This is the gripping skin of an artificial hand's palm; 500 a year.

Datum: wrist face centre, x to the fingertips, y to the little finger, z out of the back. A rigid shell lies 1.5 mm inside the hand's outer form and ends at z -1. That form spans y -37 to 35 and reaches down to z -24 at x 26; -41.5 to 40.5 and -18 at x 54; +/-42.5 and -16 at x 79.

Neighbours: a wrist band at x 7.5, the back cover at z 5, and a metal face 12.2 mm behind the knuckles, which stand at x 95.5, 97, 95.5 and 89. Above z -0.5 the metal starts further back, at about x 80 on the index finger's side and x 74 on the little finger's. The shell's thumb opening ends at x 54 and y -4. The flange of its rubber boot sits 0.6 deep and reaches x 62.4 and y 11.

A screwdriver must reach screws at (64, -20.7), (64, 18.9), (73, -21) and (72, 19.7). Objects are pressed in with about 40 N, often with dusty or sweaty contact.

The pad has to grip, follow a curved shell and come out flush with the wrist band and the back cover. Chloroprene rubber, pressed in a mould, does all three where the shell backs it. The thickness is the 1.5 mm between shell and outer form.

With the shell's rim at z -1, the top 6 mm of each side has nothing behind it, and a push there folds the edge in behind the back cover. The shell's designer is therefore asked to raise the rim by 5 mm, to z 4, from x 9, where it clears two metal pillars at the wrist, to 0.15 mm short of the metal at the front. The 1 mm then left bare under the back cover, and the 1.5 mm beside the wrist band, are too short to fold in.

Nine grooves run across the palm from x 36.5, at a pitch of 4.5 mm. The boot's flange interrupts the first six; the last three, from x 63.5, cross the whole palm. Their edges resist an object sliding toward the fingertips. They are 1.4 wide and 0.6 deep, which leaves 0.9 mm of rubber beneath.

The boot's flange gets a rebate 0.6 deep, and the thumb's opening is cut to the boot's inside. Another groove, 0.8 high and 0.6 deep, runs along the edge at the back cover.

Four openings lie over the screws. They are small on purpose: the rubber stretches round the driver and springs back. But a round hole springs back to an open 2.5 mm, which lets in dust and sweat, and the two openings at x 64 lead on through the shell. Each of those two is therefore a pair of crossed slits 3 mm long, cut diagonally after moulding, which close behind the driver and stay 0.5 mm clear of the boot's flange. The openings at x 73 and 72 are round holes of 2.5 mm: a screw head fills the shell 0.3 mm beneath them, so dust and sweat stop there, and the driver would push flaps into its socket. The front edge is set back 0.4 mm from the metal face behind the fingers, and above z -1 it ends 0.15 mm short of the metal. The trough shape is open toward the back, so it peels off the mould's core.

The part in FreeCAD (millimetres):

```python
"""Palm pad."""

import math
import FreeCAD as App
import Part
from FreeCAD import Vector

HIGH, LOW = 8, 4.5  # the arch of the knuckles
FINGERS = {  # x, y, z, splay
    "index": (95.5, -32.5, LOW, -4),
    "middle": (97, -11, HIGH, 0),
    "ring": (95.5, 11, HIGH, 4),
    "little": (89, 32.5, LOW, 8),
}
RELIEF = -12.2
FLANGE = 3.5
PALM = [
    (FLANGE, -25, 25, -25, 25, 2, 0), (8, -28, 27.5, -25.5, 25.5, 2.2, 0), (16, -33, 31.5, -25, 26, 2.6, 0),
    (26, -37, 35, -24, 26, (3, 3.2), 0), (38, -40, 38, -21.5, 25, (3.3, 4), 0), (54, -41.5, 40.5, -18, 23.5, (3.5, 4.6), 0),
    (70, -42.5, 42, -16, 21.3, (3.5, 5), 0), (79, -42.5, 42.5, -16, 19.3, (3.3, 5), 0), (92, -42.5, 42.5, -16, 15, (3.1, 5), 0),
]
SEAM_Z = 5
SEAM_W = 0.8
BAND_END = 7.5
COVER_EDGE = [(80, -46), (81, -12), (73, 46)]
PAD_WALL = 1.5
STEP_Z = -1  # above it the pad ends further back, short of the metal
GAP = 0.15
GROOVES, GROOVE_W, GROOVE_DEPTH = [36.5 + 4.5 * k for k in range(9)], 1.4, 0.6
FLOOR = -15.6
COVER_SCREW_X = 64
SHELL_SCREW_X = (73, 72)
SLIT = (3, 0.1)  # length, and a width to draw it by: the blade takes nothing out
PIVOT = (-18, -16)
OPPOSED = -4
THUMB_ANGLE = 29
GAITER = [
    (34, -13, -90, 18, -10, 13, 2.5), (32, -4, -90, 26, -13.5, 22, 2.6), (32.5, 3, -90, 27, -16, 21, 2.6), (31.5, 11, -84, 26, -15.5, 17.5, 2.6), (31.5, 20.5, -73, 23.5, -14.5, 15.5, 2.6),
    (37, 29, -59, 20, -14, 14, 2.6), (45.5, 35, -43, 17, -13.5, 13.5, 2.6), (51.7, 39.5, -31, 15.3, -13.1, 13.1, 2.3), (55, 41.5, -THUMB_ANGLE, 14.6, -12.6, 12.6, 2.2),
]
GAITER_WALL, GAITER_FOLD, GAITER_FOLDS = 1.3, 1.4, 7
GAITER_PLEAT = 3.8  # the folds on the palm's side, which pay out 16 as the thumb swings aside
GAITER_FLANGE = [(0, -50), (52, -50), (62.4, -34, 10), (62.4, 11, 24), (14, 11, 12), (0, -4)]
GAITER_FLANGE_SIDE = [(0, -30), (80, -30), (34, SEAM_Z - SEAM_W, 20), (0, SEAM_Z - SEAM_W)]

X_AXIS, Y_AXIS, Z_AXIS = Vector(1, 0, 0), Vector(0, 1, 0), Vector(0, 0, 1)


def wrap(*circles):
    """The outline that runs anticlockwise round circles (u, v, r): r = 0 is a corner, a negative r a hollow."""
    def spot(c, a):
        return Vector(c[0] + c[2] * math.cos(a), c[1] + c[2] * math.sin(a), 0)

    pairs = list(zip(circles, circles[1:] + circles[:1]))
    normals = [math.atan2(b[1] - a[1], b[0] - a[0]) - math.acos((a[2] - b[2]) / math.dist(a[:2], b[:2])) for a, b in pairs]
    edges = []
    for k, (a, b) in enumerate(pairs):
        start, end, way = normals[k - 1], normals[k], math.copysign(1, a[2])
        if a[2]:
            middle = start + way * (way * (end - start) % math.tau) / 2
            edges.append(Part.Arc(spot(a, start), spot(a, middle), spot(a, end)).toShape())
        edges.append(Part.LineSegment(spot(a, end), spot(b, end)).toShape())
    return Part.Face(Part.Wire(edges))


def outline(*corners):
    """An anticlockwise polygon of corners (u, v) or (u, v, fillet)."""
    circles = []
    for before, corner, after in zip(corners[-1:] + corners[:-1], corners, corners[1:] + corners[:1]):
        here = Vector(corner[0], corner[1], 0)
        if len(corner) == 2:
            circles.append((here.x, here.y, 0))
            continue
        a = Vector(before[0], before[1], 0) - here
        b = Vector(after[0], after[1], 0) - here
        a.normalize()
        b.normalize()
        centre = here + (a + b) * (corner[2] / a.cross(b).Length)
        circles.append((centre.x, centre.y, math.copysign(corner[2], b.cross(a).z)))
    return wrap(*circles)


def along_z(face, start, end):
    """Extrudes an (x, y) face."""
    return face.translated(Vector(0, 0, start)).extrude(Vector(0, 0, end - start))


def across(face, width):
    """Extrudes an (x, z) face, drawn in (x, y), to both sides of y = 0."""
    upright = face.rotated(Vector(0, 0, 0), X_AXIS, 90)
    return upright.translated(Vector(0, -width / 2, 0)).extrude(Vector(0, width, 0))


def spline(points, start, end):
    """The cubic spline through points at the parameters 0, 1, 2..., with the derivatives start and end at its ends."""
    last = len(points) - 1
    poles = [points[0], points[0] + start * (1 / 3), *points[1:-1], points[-1] - end * (1 / 3), points[-1]]
    rates = [0]
    for k in range(2, last + 1):
        low = 1 / 4 if k == 2 else 1 / 6
        high = 1 / 4 if k == last else 1 / 6
        pivot = 1 - low - high - low * rates[-1]
        poles[k] = (poles[k] - poles[k - 1] * low) * (1 / pivot)
        rates.append(high / pivot)
    for k in range(last, 1, -1):
        poles[k] = poles[k] - poles[k + 1] * rates.pop()
    curve = Part.BSplineCurve()
    curve.buildFromPolesMultsKnots(poles, [4] + [1] * (last - 1) + [4], [float(k) for k in range(last + 1)], False, 3)
    return curve.toShape()


def section(x, y0, y1, z0, z1, above, below, mid, slope):
    """The outline across x, widest at mid. above, below: 2 an ellipse, 6 nearly square; slope is the draft."""
    y, half, edges = (y0 + y1) / 2, (y1 - y0) / 2, []
    for high, power in ((z1 - mid, above), (z0 - mid, below)):
        lean = min(slope * abs(high), 0.6 * half)
        turns = [k * math.pi / 400 for k in range(401)]
        rise = [abs(math.sin(t)) ** (2 / power) if 0 < k < 400 else 0 for k, t in enumerate(turns)]
        fine = [Vector(x, y + (half - lean * r) * math.copysign(abs(math.cos(t)) ** (2 / power), math.cos(t)), mid + high * r) for t, r in zip(turns, rise)]
        run = [0]
        for a, b in zip(fine, fine[1:]):
            run.append(run[-1] + (b - a).Length)
        points = [fine[0]]
        for k in range(1, 12):
            s = run[-1] * k / 12
            i = sum(r <= s for r in run) - 1
            points.append(fine[i] + (fine[i + 1] - fine[i]) * ((s - run[i]) / (run[i + 1] - run[i])))
        points.append(fine[-1])
        speed = run[-1] / 12 / math.hypot(lean, high)
        edges.append(spline(points, Vector(0, -lean, high) * speed, Vector(0, -lean, -high) * speed))
    return Part.Wire(edges)


def even(rows, count):
    """Rows at even steps, on curves that pass through the given ones and never overshoot them."""
    steps = [math.hypot(b[0] - a[0], b[1] - a[1]) for a, b in zip(rows, rows[1:])]
    rates = [[(v - u) / h for u, v in zip(a, b)] for a, b, h in zip(rows, rows[1:], steps)]
    slopes = [rates[0], *([2 * p * q / (p + q) if p * q > 0 else 0 for p, q in zip(a, b)] for a, b in zip(rates, rates[1:])), rates[-1]]
    out = []
    for i in range(count):
        s, k = i * sum(steps) / (count - 1), 0
        while k < len(steps) - 1 and s > steps[k]:
            s, k = s - steps[k], k + 1
        t, h = s / steps[k], steps[k]
        out.append([(1 + 2 * t) * (1 - t) ** 2 * a + t * (1 - t) ** 2 * h * p + t * t * (3 - 2 * t) * b + t * t * (t - 1) * h * q for a, b, p, q in zip(rows[k], rows[k + 1], slopes[k], slopes[k + 1])])
    return out


def loft(sections):
    """A smooth solid through sections."""
    return Part.makeLoft(sections, True, False, False, 8)


def body(rows, wall=0.0, draft=0.0, count=20):
    """A smooth solid along x. With a wall: the room inside, which runs past the open ends."""
    rows = [(*r[:5], *(r[5] if isinstance(r[5], tuple) else (r[5], r[5])), r[6]) for r in rows]
    near = [(rows[max(k - 1, 0)], rows[min(k + 1, len(rows) - 1)]) for k in range(len(rows))]
    rows = [(r[0], *(r[i] + wall * math.hypot(1, (b[i] - a[i]) / (b[0] - a[0])) * (1 if i % 2 else -1) for i in range(1, 5)), *r[5:]) for r, (a, b) in zip(rows, near)]
    rows[0] = (rows[0][0] - 0.2 * wall, *rows[0][1:])
    rows[-1] = (rows[-1][0] + 0.2 * wall, *rows[-1][1:])
    return loft([section(*r, math.tan(math.radians(draft))) for r in even(rows, count)])


def limb(rows, wall=0.0, mid=-0.5, draft=1.5, count=14, folds=0):
    """A smooth solid along a bent line in the x-z plane, widest at y = mid; folds are rings round it, which fade inside the bend."""
    sections = []
    for k, (x, z, tilt, half, y0, y1, full) in enumerate(even(rows, count)):
        fold, pleat = (depth * math.sin(math.pi * folds * k / (count - 1)) ** 2 for depth in (GAITER_FOLD, GAITER_PLEAT))
        inset = wall - fold
        past = 0.2 * wall * ((k == count - 1) - (k == 0))
        wire = section(past, inset - half, half - wall + fold / 5, y0 + wall - pleat, y1 - inset, full, full, mid, math.tan(math.radians(draft)))
        place = App.Placement(Vector(x, 0, z), App.Rotation(Y_AXIS, tilt) * App.Rotation(X_AXIS, -90))
        sections.append(wire.transformed(place.toMatrix()))
    return loft(sections)


def palm(wall=0.0):
    return body(PALM, wall, draft=1.5)


def thenar(wall=0.0):
    swing = App.Placement(Vector(0, *PIVOT), App.Rotation(X_AXIS, 180 + OPPOSED))
    return limb(GAITER, wall, mid=1, draft=0, count=4 * GAITER_FOLDS + 1, folds=GAITER_FOLDS).transformed(swing.toMatrix())


def lane(name):
    """A finger's frame at its knuckle, turned by its splay."""
    x, y, z, splay = FINGERS[name]
    return App.Placement(Vector(x, y, z), App.Rotation(Z_AXIS, splay))


def plan(name, x, y, *radius):
    """A point of a finger's lane in the hand's (x, y)."""
    p = lane(name).multVec(Vector(x, y, 0))
    return (p.x, p.y, *radius)


def between(a, b, x):
    """The point at x on the line midway between two lanes."""
    return (x, sum(fy + (x - fx) * math.tan(math.radians(splay)) for fx, fy, fz, splay in (FINGERS[a], FINGERS[b])) / 2)


RIBS = (("index", "middle"), ("ring", "little"))
COVER_SCREWS = [between(*rib, COVER_SCREW_X) for rib in RIBS]
SHELL_SCREWS = [between(*rib, x) for rib, x in zip(RIBS, SHELL_SCREW_X)]


def ahead_of_cover(gap=0.0):
    """The plan of all that lies beyond the covers' front edge."""
    a, b, c = [Vector(x - gap, y, 0) for x, y in COVER_EDGE]
    edge = Part.Arc(c, b, a).toShape()
    rest = Part.makePolygon([a, Vector(120, a.y, 0), Vector(120, c.y, 0), c])
    return Part.Face(Part.Wire([edge, *rest.Edges]))


def ahead_of_lanes(x):
    """The plan of all that lies beyond x in each finger's lane."""
    return outline(plan("little", x, 16), plan("little", x, -10.6, 2.1), plan("ring", x, 9, 2.1), plan("ring", x, -9, 2.1), plan("middle", x, 9, 2.1), plan("middle", x, -8, 2.1),
                   plan("index", x, 10, 2.1), plan("index", x, -16), (120, -50), (120, 50))


def gaiter_seat():
    """The side of the palm that the gaiter's flange covers."""
    return along_z(outline(*GAITER_FLANGE), -30, SEAM_Z).common(across(outline(*GAITER_FLANGE_SIDE), 100))


grooves = Part.makeBox(90, 100, SEAM_W + 1, Vector(0, -50, SEAM_Z - SEAM_W))
grooves = grooves.multiFuse([Part.makeBox(GROOVE_W, 100, 27.5, Vector(x, -50, -30)) for x in GROOVES] + [gaiter_seat()])
grooves = grooves.cut(palm(GROOVE_DEPTH))

part = palm().cut(palm(PAD_WALL))
part = part.common(Part.makeBox(100 - BAND_END, 100, SEAM_Z + 40, Vector(BAND_END, -50, -40)))
part = part.cut(along_z(ahead_of_cover(GAP), STEP_Z, 10))
part = part.cut(along_z(ahead_of_lanes(RELIEF - 0.4), -40, 10))
part = part.cut(grooves)
part = part.cut(thenar(GAITER_WALL))
height = LOW + FLOOR + 20
for x, y in COVER_SCREWS:  # crossed slits, cut after moulding, close behind the driver
    for turn in (45, 135):
        slit = Part.makeBox(SLIT[0], SLIT[1], height, Vector(-SLIT[0] / 2, -SLIT[1] / 2, -20))
        part = part.cut(slit.rotated(Vector(0, 0, 0), Z_AXIS, turn).translated(Vector(x, y, 0)))
for x, y in SHELL_SCREWS:  # a driver pushes through these
    part = part.cut(Part.makeCylinder(2.5 / 2, height, Vector(x, y, -20)))
tips = Part.makePolygon([Vector(0, 0, 0), Vector(0, -36, -12.3), Vector(0, -14.5, -36), Vector(0, 0, 0)])
part = part.cut(Part.Face(tips).extrude(Vector(12, 0, 0)))  # blunts the two tips under the gaiter

result = part
Part.show(result)
```
